For the last touch of focus on a telescope, the observer turns a small knob on a 3 mm spindle, often with cold or gloved fingers. The spindle stands 17.5 mm out of the face of the coarse knob, which is 36 mm across and turns at its own speed, so the two must not rub. One turn of the spindle moves the eyepiece 1.26 mm, and focus must be set to about 0.02 mm. The torque is tiny. It must come off for service, look dark at night and survive dew; 300 a year.

Setting 0.02 mm means turning the spindle by 0.02 / 1.26 x 360 = 6 degrees. On a 24 mm knob that is 1.2 mm at the rim, which fingers can manage. It also stays well inside the 36 mm coarse knob, so one can be found from the other by feel.

The knob is 18 mm long: with a 1 mm gap to the coarse knob it covers the end of the spindle. It is turned from 6061 aluminium bar,  chamfered at both ends and anodised black against dew and glare.

The bore is 3.05 mm, a close slide on the spindle. One M3 set screw, 12 mm from the inner end, holds it and lets it come off.

The model, in OpenSCAD:

```openscad
// Fine knob. Z = 0 is its inner end, 1 mm out from the coarse knob's face; +Z points outward along the spindle.

$fn = 96;

KNOB_L = 18;
eps = 0.01;


// A hole with a drill point, going in towards the Z axis from (r, 0, z).
module drill(r, z, d, depth) {
    translate([r, 0, z])
        rotate([0, -90, 0])
            rotate_extrude()
                polygon([
                    [0, -0.5],
                    [d / 2, -0.5],
                    [d / 2, depth],
                    [0, depth + 0.3 * d]
                ]);
}


module focus_knob(d, bore) {
    inner_chamfer = 0.8;
    outer_chamfer = 1.5;

    difference() {
        rotate_extrude()
            polygon([
                [0, 0],
                [d / 2 - inner_chamfer, 0],
                [d / 2, inner_chamfer],
                [d / 2, KNOB_L - outer_chamfer],
                [d / 2 - outer_chamfer, KNOB_L],
                [0, KNOB_L]
            ]);

        translate([0, 0, -eps])
            cylinder(d = bore, h = KNOB_L + 2 * eps);

        drill(d / 2, KNOB_L - 6, 3, (d - bore) / 2 + 1);
    }
}


FINE_KNOB = [24, 3.05];  // diameter, bore

focus_knob(FINE_KNOB[0], FINE_KNOB[1]);
```
